In a small 115/230 V motor, this liner insulates the copper in one stator slot from the steel core, at up to 130 °C. The slot is 40 mm long and has a round bottom of 2.5 mm radius, centred 30 mm from the motor's axis; its sides narrow to 3.2 mm apart at 23 mm radius, where a 2 mm mouth opens to the bore and a separate wedge will close it from inside the liner. Coil ends turn aside 3 mm beyond each core face, copper space in the slot is scarce, and 96,000 liners are needed a year.

Every tenth of a millimetre here is taken from the copper. Polyester film insulates mains voltage when thin, so 0.25 mm is enough, and it takes about 5 of the slot's 39 mm².

The liner is a plain strip, die cut and formed hot round the slot's bottom. That is cheap for 96,000 a year and leaves no seam in the slot. Its two legs follow the tapering sides to within 0.05 mm of the slot's inner end, which leaves the mouth open for inserting wire and gives the wedge a surface to lap.

It is 44 mm long. The 2 mm that stands out at each end keeps wire off the core's sharp edge, and stops 1 mm short of where the coil ends turn.

CAD program (OpenSCAD, mm):

```openscad
// Slot liner.

$fn = 96;

CORE_L = 40;
SLOTS = 24;
SLOT_LIP = 23;
SLOT_END = 30;
SLOT_R = 2.5;
LINER_T = 0.25;
LINER_CUFF = 2;

// A round-bottomed slot along +x between parallel teeth.
module slot(inset = 0, lip = SLOT_LIP) {
    half = 180 / SLOTS;
    r = SLOT_R - inset;
    x = SLOT_END - r * sin(half);
    y = r * cos(half);
    narrow = y - (x - lip) * tan(half);
    sweep = 90 + half;
    polygon(concat(
        [[lip, narrow], [lip, -narrow]],
        [for (i = [0 : $fn])
            let (a = sweep * (2 * i / $fn - 1))
            [SLOT_END + r * cos(a), r * sin(a)]]
    ));
}

module liner() {
    linear_extrude(height = CORE_L + 2 * LINER_CUFF, center = true)
        difference() {
            slot(0, SLOT_LIP + 0.05);
            slot(LINER_T);
        }
}

liner();
```
